The inner vessel of a cell-culture incubator: 37 °C and saturated air, then dry sterilising at 180 °C. It is wiped by hand with ethanol. 1,500 a year.

Datum: the cabinet's front face and the vessel's centre line; v is up.

- At least 180 L, open in front.
- It passes a frame opening 568 × 758 with R94 corners and, 28 behind the face, the air jacket's opening, 564 × 754 with R92 corners. A push-on seal for a 1 mm edge, up to 27 deep, surrounds the mouth, 3.5 in front of the face.
- A baffle's lip stands 499 behind the face; hot, the vessel must not push on it. The baffle is part of the air jacket, whose back is screwed to four posts welded to the vessel's back at (±230, ±325), and moves with them.
- Shelves 556 wide, 455 deep and 10 high carry 8 kg. They need positions no more than 80 apart, and must not tip when half drawn.
- A water pan is located by two dimples, 280 apart and 235 behind the face.
- Ports through the back: 16 mm at (0, 335), (0, 134), (−100, −335); 45 mm at (38, 335), (0, 269).

Cleaning decides the form: no seams, no loose rack, and corners that a hand can follow. I draw the vessel in one piece from 1 mm stainless 304, in stages with an anneal after each, emboss it and electropolish it. Inside it is 560 × 750 × 500 mm with R90 corners, about 205 L. The flange left by drawing, 24 mm wide, takes the seal.

The back's outer face is 497.5 mm behind the cabinet's. At 180 °C it moves back 500 × 17×10⁻⁶ × 160 = 1.4 mm, to 498.9 mm. Its posts take the baffle along, so the gap of 1.5 mm between them stays.

Shelves lie on embossed beads: eight levels 70 mm apart, three beads a side. Each stands 9 mm inward, so a centred shelf overlaps it by 7 mm. The beads' long sloping undersides spread the stretch of the sheet. A short bead 13 mm above each ledge leaves 3 mm over the shelf and holds its back down when it is drawn.

Two blunt cones in the floor, 5 mm high, locate the pan. The port holes have 0.2 mm of play for welding.

The part in CadQuery (millimetres):

```python
"""Chamber, seen from the front: x is to the right and y up from its centre line, and z points forward.
z = 0 is the flange's front, 3.5 in front of the cabinet's face; sizes named Y or YS are places behind that face."""

from math import cos, radians, sin, tan
import cadquery as cq

THIN = 1
CW, CH, CD, CR = 560, 750, 500, 90
MOUTH_Y = -3.5
FLANGE = 24
LEVELS = [-256 + 70 * k for k in range(8)]  # tops of the shelf beads
BEAD_YS, BEAD_L, BEAD_D, BEAD_H, TILT_STOP_Y, TILT_STOP_L = (78, 234, 390), 110, 9, 28, 156, 34
LEDGE_FALL, BEAD_SLOPE, BEAD_WALL = 10, 24, 0.75  # the annealed wall is stretched by a third
SHELF_W = 556
SHELF_H = 10
PAN_Y = 235
PAN_BOSS_XS = (-140, 140)
BOSS_R = 13
BOSS_H = 5
BOSS_SLOPE = 35
NOZZLE, PROBE, SENSOR, SPARE_PORT = (0, 335), (0, 134), (38, 335), (0, 269)
VENT = (-100, -335)
SMALL_PORTS, LARGE_PORTS = [NOZZLE, PROBE, VENT], [SENSOR, SPARE_PORT]
SMALL_SPIGOT = 16
LARGE_SPIGOT = 45
CHAMBER_HOLES = [(SMALL_PORTS, SMALL_SPIGOT + 0.2), (LARGE_PORTS, LARGE_SPIGOT + 0.2)]


def drawn(w, h, r, depth, rim, t, punch_r, die_r=4):
    """A deep-drawn box by its inside sizes: the flange's top is z = 0, the bottom lies below."""
    forms = []
    for grow in (t, 0):
        flange = (
            cq.Workplane("XY", origin=(0, 0, -grow))
            .rect(w + 2 * rim, h + 2 * rim)
            .extrude(2 * t)
            .edges("|Z")
            .fillet(r + rim)
        )
        x, y = (w + rim) / 2, (h + rim) / 2
        mouth = cq.selectors.BoxSelector((-x, -y, -grow - t / 2), (x, y, -grow + t / 2), boundingbox=True)
        forms.append(
            cq.Workplane("XY")
            .rect(w + 2 * grow, h + 2 * grow)
            .extrude(-depth - grow)
            .edges("|Z")
            .fillet(r + grow)
            .faces("<Z")
            .edges()
            .fillet(punch_r + grow)
            .union(flange)
            .edges(mouth)
            .fillet(die_r + t - grow)
        )
    outside, inside = forms
    return outside.cut(inside)


def slot(length, width):
    """A slot's outline along x, drawn around its centre line."""
    reach = (length - width) / 2
    line = cq.Wire.makePolygon([cq.Vector(-reach, 0, 0), cq.Vector(0, 0, 0), cq.Vector(reach, 0, 0)])
    return cq.Face.makeFromWires(line.offset2D(width / 2)[0]).clean().outerWire()


def bead(length, hollow):
    """A bead on the right wall, or the hollow behind it. The shelf's edge lies on its ledge at y = 0; the round ends lead it on."""
    fall, slope, inset = radians(LEDGE_FALL), radians(BEAD_SLOPE), BEAD_WALL * hollow
    sections = []
    for depth in (-THIN * hollow, BEAD_D - inset):
        top = ((CW - SHELF_W) / 2 - depth) * tan(fall) - inset / cos(fall)
        foot = depth / tan(slope) - BEAD_H + inset / sin(slope)
        plane = cq.Plane(origin=(-depth, (top + foot) / 2, 0), xDir=(0, 0, 1), normal=(1, 0, 0))
        sections.append(slot(length - 2 * depth - 2.8 * inset, top - foot).moved(cq.Location(plane)))
    return cq.Workplane(obj=cq.Solid.makeLoft(sections, True).clean()).edges("<X").fillet(3 - inset)


def boss(skin):
    """A blunt cone that is pressed into a sheet; skin moves it to the sheet's other face."""
    slope = radians(BOSS_SLOPE)
    foot = BOSS_R + skin * tan(slope / 2)
    return (
        cq.Workplane("XZ")
        .polyline([(0, skin), (foot, skin), (foot - BOSS_H / tan(slope), BOSS_H + skin), (0, BOSS_H + skin)])
        .close()
        .revolve(360, (0, 0), (0, 1))
        .faces(">Z")
        .edges()
        .fillet(4 + skin)
    )


def make_chamber_blank():
    blank = drawn(CW, CH, CR, CD, FLANGE, THIN, 14)
    for places, d in CHAMBER_HOLES:
        blank = blank.cut(cq.Workplane("XY").pushPoints(places).circle(d / 2).extrude(-2 * CD))
    return blank


def walls(v, y):
    return [cq.Location((s * CW / 2, v, MOUTH_Y - y), (0, 1, 0), 90 - 90 * s) for s in (1, -1)]


ledges = [place for v in LEVELS for y in BEAD_YS for place in walls(v, y)]
flip = cq.Location((0, 0, 0), (1, 0, 0), 180)
stops = [place * flip for v in LEVELS for place in walls(v + SHELF_H + 3, TILT_STOP_Y)]  # keep a drawn shelf from tipping
bosses = [cq.Location((x, -CH / 2, MOUTH_Y - PAN_Y), (1, 0, 0), -90) for x in PAN_BOSS_XS]  # locate the pan


def pressings(hollow):
    """All beads and bosses, or the hollows behind them."""
    forms = ((ledges, bead(BEAD_L, hollow)), (stops, bead(TILT_STOP_L, hollow)), (bosses, boss(-THIN * hollow)))
    return cq.Workplane("XY").newObject([form.val().moved(place) for places, form in forms for place in places])


result = make_chamber_blank().union(pressings(0)).cut(pressings(1))
```
